Four of these end the travel of a floor robot's bumper softly, at 12° and 41° to each side of the nose; that makes 400,000 a year. Each sits on a fixed wall of radius 153 mm, at a height of 27.5 mm, where the bumper's inner face is 6.6 to 7.2 mm away at rest and comes 3.5 mm rearward in use, with another 0.2 mm before the strips screwed under it strike the chassis, and 1.5 mm before its guides strike. The robot weighs 2.3 kg and hits at up to 0.27 m/s, indoors.

Together the four must take ½ × 2.3 × 0.27² = 0.084 J without a hard knock, and rubber does this in a plain block.

At 5 mm thick, the block leaves 1.6 to 2.2 mm free. Because the outer pair meets the bumper at an angle, all four touch after about 2.2 mm of travel, and the rest of the stroke squeezes them. A face of 8 × 6 mm in rubber of about 4 MPa gives 4 × 48 / 5 = 38.4 N/mm each. Along the travel the four make 2 × 38.4 × (cos² 12° + cos² 41°) = 117 N/mm, and take the energy in √(2 × 84 / 117) = 1.2 mm. That stops the bumper after about 3.4 mm, some 0.3 mm before its strips strike. A block 4.5 mm thick would stop it only after about 3.9 mm, 0.2 mm too late for its strips, and so let a hard knock through at full speed. These are estimates to be tested.

The block has one thickness and 1 mm corners, so it is cut from sheet with a steel-rule die and needs no mould.

The part in CadQuery (millimetres):

```python
"""Bumper buffer. Its back lies on the wall at z = 0, and z points out of the wall; x runs along the wall and y up it."""

import cadquery as cq

BUFFER = (8, 6, 5)

size = BUFFER[:2]
thick = BUFFER[2]
r = 1

result = (
    cq.Workplane("XY")
    .rect(*size)
    .extrude(thick)
    .edges("|Z")
    .fillet(r)
)
```
